Two parallel shafts, geared together, run under a machine's deck in a pair of these hangers; 60 a year. From the point midway between the shafts, each lies 91.5 mm to the side and the deck's underside 203 up. The deck has holes for M8 screws at ±80 and ±140 mm and for 8 mm dowels at ±123. Each shaft's bearing unit has a 62 mm spigot and four M10 screws on a 78 mm circle, at 45 degrees. A slat chain 82.6 wide passes midway, 187 to 201 up. One hanger also holds an M12 sensor 27.5 mm to one side and an M6 screw as far to the other, level with the shafts. The other holds two M10 bolts, 75 up, that are set anywhere from 102 to 138 mm out. Roller chains can pull one hanger upward with 900 N.

The gears need their centres kept at 183 mm, so both bearing seats are bored in one plate and in one set-up, together with the milled top edge. The units' spigots then place the shafts without any lining up.

The plate is 15 mm S235, laser-cut, which leaves room for M8 threads in its top edge. The 900 N push it up against the deck, so the screws hardly feel them. The dowel holes are reamed with the deck, and each hanger stays where it was reamed.

For the slat chain there is an opening 100 mm wide, open at the top, with 8.7 mm beside the slats. The set bolts get slots 12 wide with 36 mm of travel.

Both hangers carry all the holes, so that one part serves either end. A few holes stay empty on each.

The part in CadQuery (millimetres):

```python
"""Shaft hanger. Its two bored seats keep the gears' centres."""

import cadquery as cq

SIDES = (-1, 1)  # front and rear, or left and right
PITCH = {4: 0.7, 5: 0.8, 6: 1, 8: 1.25, 10: 1.5, 12: 1.75}
UNIT_BOLTS = 78
UNIT_SPIGOT = 62
LEAD_IN = 0.5
SLIP = 0.02  # the play of a spigot or dowel, and as much grip where a dowel is pressed in
DECK_Z = 730
DECK_T = 12
UNDER = DECK_Z - DECK_T
CHAIN_WAY = 48
WALL_T = 15
DOWEL_D = 8
DOWEL_SEAT = DOWEL_D - SLIP
SCREW_Z = 842
GEAR_M = 3
GEAR_N = 61
LINE_Y = GEAR_M * GEAR_N / 2
CENTRES = 327  # how far these shafts lie below the ones that the roller chains drive
LINE_Z = SCREW_Z - CENTRES
WALL_SCREW_Y, WALL_DOWEL_Y = (80, 140), (97, 123)
SHOE_Z = 590
SHOE_SLOT_Y, SHOE_TRAVEL = 120, 36
INDEX_R = 64
TETHER_R = 64


def tapped(d, depth, origin):
    """Blind threads, with the core hole three pitches deeper."""
    r, deep = (d - PITCH[d]) / 2, depth + 3 * PITCH[d]
    return (
        cq.Workplane("XY", origin=origin)
        .polyline([(0, 0), (d / 2, 0), (d / 2, -depth), (r, -depth), (r, -deep), (0, -deep - 0.6 * r)])
        .close()
        .revolve(360, (0, 0), (0, 1))
    )


top = UNDER - LINE_Z

# A plate whose milled top edge is screwed and dowelled to the deck; the dowel holes are reamed through both.
hanger = (
    cq.Workplane("XY")
    .polyline([(125, -66), (178, 110), (178, top), (-178, top), (-178, 110), (-125, -66)])
    .close()
    .extrude(WALL_T)
    .edges("|Z and (not >Y)")
    .fillet(8)
)
for s in SIDES:
    for y in WALL_SCREW_Y:
        hanger = hanger.cut(tapped(8, 16, (s * y, top, WALL_T / 2)))
dowels = (
    cq.Workplane("XZ", origin=(0, top, WALL_T / 2))
    .pushPoints([(s * WALL_DOWEL_Y[1], 0) for s in SIDES])
    .circle(DOWEL_SEAT / 2)
    .extrude(16)
)
hanger = hanger.cut(dowels)

window = (
    cq.Workplane("XY")
    .center(0, (45 + top + 20) / 2)
    .rect(2 * (CHAIN_WAY + 2), top + 20 - 45)
    .extrude(WALL_T)
    .edges("|Z")
    .fillet(10)
)
hanger = hanger.cut(window)

hanger = (
    hanger.faces(">Z")
    .workplane(origin=(0, 0, WALL_T))
    .pushPoints([(s * SHOE_SLOT_Y, SHOE_Z - LINE_Z) for s in SIDES])
    .slot2D(SHOE_TRAVEL + 12, 12)
    .cutThruAll()
    .pushPoints([(LINE_Y - INDEX_R, 0)])
    .hole(12.4)
    .pushPoints([(TETHER_R - LINE_Y, 0)])
    .hole(6)
)

# A bored seat with its lead-in.
hanger = (
    hanger.faces(">Z")
    .workplane(origin=(0, 0, WALL_T))
    .pushPoints([(s * LINE_Y, 0) for s in SIDES])
    .hole(UNIT_SPIGOT)
    .faces(">Z")
    .edges(cq.selectors.RadiusNthSelector(-1))
    .chamfer(LEAD_IN)
)
for s in SIDES:
    hanger = (
        hanger.faces(">Z")
        .workplane(origin=(s * LINE_Y, 0, WALL_T))
        .polarArray(UNIT_BOLTS / 2, 45, 360, 4)
        .hole(10)
    )

result = hanger
```
